Right half of a rail-mounted surge protector's housing, 18 x 90 mm. Datum: x from the seam, y back from the shoulders, z from the lower end.

- Other half: half-round spigots, radius 3, 3 long, at (y, z) 3.1/15, 3.1/75, 40/25, 40/65, with 3 mm rivets inside; heads 4.3 x 0.5 stay within x = 9.
- Rail: 35 wide, 1 mm lips, front at y = 44, lower edge z = 27.3; 90 N on the lower lip.
- Board: 15.3 wide, y 11.8–13.4, z 1.75–88.25; pushed back with 50 N near both ends.
- Terminals: 15.5 wide, y -1.4–11.8, z 1.7–10 and 80–88.3. Through the board, fins reach y 14.6 at x 2.5, and live solder tails y 15 at z 8.7 and 81.3.
- Latch: y 45.3–49.3 (lug to 41.9 at z 70–72, wedge to 44.4 below z 62.7), z 60.3–85.4, 10.2 wide at z 65.5–76, 7 below and 4.9 above; rises 2.8. A pull pin stands on top at y 47.8, its head 2.4 in diameter, z 86.9–88.2.
- Spring: 3.4 diameter, y 43.45, z 72–85.
- Screwdriver 1 x 5, from the front to y 47, z 86.
- Front: 46 mm window; 5 mm lamp, z 55.5. Adhesive plates 0.25 thick: 16 x 42.6 on the nose, 15.3 x 12.9 on each shoulder.
- 350 V inside, finger-safe; -25 to +70 °C; 30,000 yearly.

Board, terminals, latch and spring all lie across the seam, so their pockets can open to it. The shell is then moulded in one pull across the width, with 0.5° draft. The board guides narrow by the same 0.5°, as square sides would scrape along the mould over their 2.8 mm. Flame-retardant polycarbonate stays stiff at 70 °C.

Walls are mostly 1.2 to 1.5 mm; thick places beside the latch are cored from outside. The lower coring steps back from y 44 to y 45.15 above z 66.7, which leaves 1.3 mm to the spring's pocket. Without the step, the web between them at z 68–68.5 would be only 0.2 mm thick and might not fill. The nose is 45 mm high for the 46 mm window.

Four pairs of guides hold the board in a 2.0 mm gap, with chamfers to lead it in. Ledges 1.3 mm thick stand 0.2 mm behind its corners and take the screwdriver's push there.

The hook reaches 2.4 mm behind the rail's lip, in a slot that narrows from 1.3 to 1.1 mm. Sockets with 1.1 mm walls take the spigots with 0.15 mm play, which closes the rivets off from the live room. Rivet heads sink into 0.6 mm seats. A ramp and a funnel narrowing to 5.2 mm guide the screwdriver.

CAD program (CadQuery, mm):

```python
"""Right shell."""

import math

import cadquery as cq

WIDTH, HEIGHT, BACK = 18, 90, 49.5
SIDE, MID = WIDTH / 2, HEIGHT / 2
WALL, SIDE_WALL, END_WALL, DRAFT, EDGE_R = 1.3, 1.2, 1.5, 0.5, 0.5
INSIDE = SIDE - SIDE_WALL
NOSE_Y, NOSE_H = -11, 45
NOSE_LOW, NOSE_TOP = MID - NOSE_H / 2, MID + NOSE_H / 2
WINDOW_Y, WINDOW_H = 9.7, 9.4
PLATE_W = 16
PLATE_H = 42.6
PLATE_SEAT = 0.3
FOOT_BACK, HEEL_Y, HEEL_Z = 49, 46.5, 11
RAMP_Y, FUNNEL_Y, THROAT_Y, THROAT_Z = 34, 41.7, 46.2, 85.8
CORING_BACK, CORING_TOP, CORING_DEPTH = BACK - WALL, HEIGHT - END_WALL, 4.2
LOW_CORING = [(45.15, 66.7), (44, 66.7), (44, 64.8), (CORING_BACK, 65.8), (CORING_BACK, 68.5), (45.15, 68.5)]
CORING_Y, CORING_Z, FLAG_Y, FLAG_Z, SHALLOW = 45.4, 80, 43.6, 86.3, 2.5
BOARD_Y = 11.8
BOARD_T = 1.6
BOARD_PLAY = 0.2
GUIDES, GUIDE_T, GUIDE_W, GUIDE_H, LEDGE_L, LEDGE_H = (13, 34, 62, 77), 1.3, 2.6, 2.8, 6.5, 4.5
FLOOR, RECESS, LIP_SLOT, SLOT_ROOT, HOOK_REACH = 44, 35.4, 1.3, 1.1, 2.4
RAIL_LOW, RAIL_TOP, CATCH_Y = MID - RECESS / 2, MID + RECESS / 2, FLOOR + LIP_SLOT
HUMP, HUMP_L = 1.5, 20
RIVETS = [(y, MID + way * dz) for y, dz in ((3.1, 30), (40, 20)) for way in (1, -1)]
RIVET_HOLE, SEAT_D, SEAT_DEPTH = 3.3, 4.9, 0.6
BOSS_D = 6
TIE_W = 4
SPIGOT_L = 3
SOCKET_WALL = 1.1
SOCKET_END = 1.7
PLAY, STROKE, CATCH_REACH = 0.15, 2.8, 2.4
LATCH_Y = 47.8
STEM_W = 4.9
LATCH_TIP = RAIL_TOP - CATCH_REACH
LATCH_W = 7
WEDGE = 0.9
WING_W, WING_LOW, WING_TOP, LUG_T = 10.2, 65.5, 76, 2
SPRING_D = 3.4
SPRING_LOW, SPRING_TOP, SPRING_Y = 72, 85, CATCH_Y - PLAY - SPRING_D / 2
SPRING_FRONT = SPRING_Y - SPRING_D / 2 - PLAY
LED_Z, LED_D = 55.5, 5


def polygon(points):
    """A flat face with straight sides."""
    return cq.Face.makeFromWires(cq.Wire.makePolygon([cq.Vector(*p) for p in points], close=True))


def rect(u0, u1, v0, v1):
    """A rectangle between two pairs of limits."""
    return polygon([(u0, v0), (u1, v0), (u1, v1), (u0, v1)])


def humped(points, y):
    """A face whose back wall, at y, bulges out over the hump."""
    low, top = (y, MID - HUMP_L / 2), (y, MID + HUMP_L / 2)
    outline = cq.Workplane().polyline([top, *points, low]).threePointArc((y + HUMP, MID), top).close()
    return cq.Face.makeFromWires(outline.val())


def rounded(face, corners, radius):
    """The face with the given corners filleted."""
    vertices = [min(face.Vertices(), key=lambda v: math.dist(v.toTuple()[:2], c)) for c in corners]
    return face.fillet2D(radius, vertices)


def drafted(outline, depth, start=0, taper=DRAFT):
    """A prism along x with sharp corners, narrowed by the draft; the outline is given in y and z."""
    base = outline.Faces()[0].outerWire()
    end = base.offset2D(-abs(depth) * math.tan(math.radians(taper)), "intersection")[0]
    solid = cq.Solid.makeLoft([base, end.translate(cq.Vector(0, 0, depth))])
    return cq.Workplane(obj=solid.moved(cq.Location(cq.Plane.named("YZ", (start, 0, 0)))))


def shell_outside():
    """The right half, solid, with the hollows that open to its side face."""
    shoulders = [(0, HEIGHT), (0, 0)]
    nose = [(NOSE_Y, NOSE_TOP), (NOSE_Y, NOSE_LOW)]
    tower = [(BACK, RAIL_TOP + 2), (BACK, HEIGHT)]
    heel = [(HEEL_Y, 0), (FOOT_BACK, HEEL_Z)]
    hook = [(FOOT_BACK, RAIL_LOW + HOOK_REACH), (CATCH_Y, RAIL_LOW + HOOK_REACH)]
    profile = humped([(FLOOR, RAIL_TOP), (CATCH_Y, RAIL_TOP), *tower, shoulders[0], (0, NOSE_TOP), *nose,
                      (0, NOSE_LOW), shoulders[1], *heel, *hook, (FLOOR + SLOT_ROOT, RAIL_LOW), (FLOOR, RAIL_LOW)], FLOOR)
    for corners, radius in ((shoulders + hook[:1], 2), (tower, 1.2), (nose + hook[1:] + heel[:1], 0.7), (heel[1:], 30)):
        profile = rounded(profile, corners, radius)
    half = drafted(profile, SIDE).faces(">X").edges().fillet(EDGE_R)
    # rivet seats
    seats = cq.Workplane("YZ", origin=(SIDE, 0, 0)).pushPoints(RIVETS).circle(SEAT_D / 2).extrude(-SEAT_DEPTH)
    return (
        half.cut(seats)
        # corings beside the latch
        .cut(drafted(rect(CORING_Y, CORING_BACK, CORING_Z, CORING_TOP), -CORING_DEPTH, SIDE))
        .cut(drafted(polygon(LOW_CORING), -SHALLOW, SIDE))  # stepped, to clear the spring's pocket
        .cut(drafted(rect(FLAG_Y, CORING_Y + 1, FLAG_Z, CORING_TOP), -SHALLOW, SIDE))
    )


def shell_room():
    """The electrical room of one half, round its bosses and board guides."""
    low, top, rear, nose = END_WALL, HEIGHT - END_WALL, FLOOR - WALL, NOSE_Y + END_WALL
    behind, screen = BOARD_Y + BOARD_T + BOARD_PLAY, SPRING_FRONT - WALL
    corners = [
        (rear, WING_LOW), (screen, WING_LOW), (screen, SPRING_TOP + WALL), (RAMP_Y, top), (END_WALL, top),
        (END_WALL, NOSE_TOP - WALL), (nose, NOSE_TOP - WALL), (nose, NOSE_LOW + WALL), (END_WALL, NOSE_LOW + WALL),
        (END_WALL, low), (HEEL_Y - 1, low), (FOOT_BACK - WALL, HEEL_Z), (FOOT_BACK - WALL, RAIL_LOW + 0.7),
        (CATCH_Y + SIDE_WALL, RAIL_LOW + 0.7), (CATCH_Y + 0.7, RAIL_LOW - END_WALL), (rear, RAIL_LOW - END_WALL),
    ]
    profile = rounded(humped(corners, rear), corners, EDGE_R)  # the wall follows the hump
    for y, z in RIVETS:  # bosses, tied to the nearest wall
        boss = cq.Face.makeFromWires(cq.Wire.makeCircle(BOSS_D / 2, cq.Vector(y, z, 0), cq.Vector(0, 0, 1)))
        tie = rect(*((0, y) if y < BOARD_Y else (y, rear)), z - TIE_W / 2, z + TIE_W / 2)
        profile = profile.cut(boss).cut(tie).clean()
    room = drafted(profile, INSIDE)

    # board guides, with lead-ins
    board = (INSIDE, BOARD_Y + BOARD_T / 2, 0)
    gap = BOARD_T / 2 + BOARD_PLAY
    lead_in = (
        cq.Workplane(origin=board)
        .polyline([(-GUIDE_H, 0), (-GUIDE_H, gap + GUIDE_W / 2), (-GUIDE_H / 2, gap)])
        .close()
        .extrude(GUIDE_T, both=True)
    )
    guide = (
        drafted(rect(behind, behind + GUIDE_W, -GUIDE_T / 2, GUIDE_T / 2), -GUIDE_H, INSIDE)
        .cut(lead_in)
        .mirror("XZ", board, union=True)
    )
    for z in GUIDES:
        room = room.cut(guide.translate((0, 0, z)))

    for z in (0, HEIGHT):  # ledges take the screwdriver's push
        room = room.cut(drafted(rect(behind, behind + WALL, z - LEDGE_L, z + LEDGE_L), -LEDGE_H, INSIDE))
    return room


def scoop():
    """Ramp and funnel that lead a screwdriver under the pull pin's head."""
    start = (2 * RAMP_Y - THROAT_Y, 2 * HEIGHT - THROAT_Z)
    ramp = drafted(polygon([start, (THROAT_Y, THROAT_Z), (BACK, THROAT_Z), (BACK, start[1])]), SIDE)
    mouth, throat = (SIDE - WALL, FUNNEL_Y), (STEM_W / 2 + PLAY, THROAT_Y)
    funnel = (
        cq.Workplane(origin=(0, 0, CORING_Z))
        .polyline([throat, (0, THROAT_Y), (0, RAMP_Y - 1), (mouth[0], RAMP_Y - 1), mouth])
        .radiusArc(throat, 12)
        .close()
        .extrude(12)
    )
    return ramp.intersect(funnel)


def shell_pockets():
    """The recesses that open to the seam and to the outside."""
    guide, stop, head, out = CATCH_Y - PLAY, WING_TOP + STROKE + 0.05, STEM_W / 2 + PLAY, 4
    pockets = [  # outline, depth from the seam
        (rect(-out, WINDOW_Y, -out, WINDOW_H).fuse(rect(-out, PLATE_SEAT, 0, NOSE_LOW)).clean(),
         INSIDE),  # terminals and shoulder plates
        (rect(-out, WINDOW_Y, HEIGHT - WINDOW_H, HEIGHT + out).fuse(rect(-out, PLATE_SEAT, NOSE_TOP, HEIGHT)).clean(),
         INSIDE),
        (rect(NOSE_Y - out, NOSE_Y + PLATE_SEAT, MID - PLATE_H / 2 - PLAY, MID + PLATE_H / 2 + PLAY), PLATE_W / 2 + PLAY),
        (rect(guide - 2 * PLAY, BACK + out, WING_TOP, HEIGHT + out), head),  # latch stem, free so that the wings bear
        (rect(guide, BACK + out, LATCH_TIP, stop)
         .fuse(rect(guide - WEDGE, BACK, LATCH_TIP, RAIL_TOP + STROKE + 0.3)).clean(),
         LATCH_W / 2 + PLAY),  # catch and wedge
        (rect(guide, LATCH_Y + PLAY, WING_LOW - 0.05, stop), WING_W / 2 + PLAY),  # wings
        (rect(guide, LATCH_Y + PLAY, LOW_CORING[-1][1] + END_WALL, stop), INSIDE),  # coring
        (rect(SPRING_FRONT, CATCH_Y, SPRING_LOW - 2 * LUG_T, SPRING_TOP), SPRING_D / 2 + PLAY),  # spring and lug
        (rect(SPRING_FRONT, guide - WALL, SPRING_LOW - 2 * LUG_T, SPRING_TOP), INSIDE),  # coring
    ]
    cuts = cq.Workplane()
    for outline, depth in pockets:
        cuts = cuts.union(drafted(outline, depth))
    return cuts


def half_shell():
    led = cq.Workplane("XZ", origin=(0, NOSE_Y, LED_Z)).circle(LED_D / 2 + 0.2).extrude(3, both=True)
    return shell_outside().cut(shell_room()).cut(shell_pockets()).cut(scoop()).cut(led).cut(rivet_holes())


def rivet_holes():
    return (
        cq.Workplane("YZ", origin=(-SPIGOT_L, 0, 0))
        .pushPoints(RIVETS)
        .circle(RIVET_HOLE / 2)
        .extrude(SIDE + SPIGOT_L, taper=DRAFT)
    )


def half_bosses(grown, past, length, taper):
    """The side of each boss that faces the board."""
    bosses = cq.Workplane("YZ").pushPoints(RIVETS).circle(BOSS_D / 2 + grown).extrude(length, taper=taper)
    return bosses.intersect(drafted(rect(RIVETS[0][0] - past, RIVETS[-1][0] + past, 0, HEIGHT), length, taper=taper))


# with cored sockets for the spigots
result = (
    half_shell()
    .union(half_bosses(PLAY + SOCKET_WALL, SOCKET_END, INSIDE, -DRAFT))
    .cut(half_bosses(PLAY, PLAY, INSIDE - 1, DRAFT))
    .cut(rivet_holes())
)
```
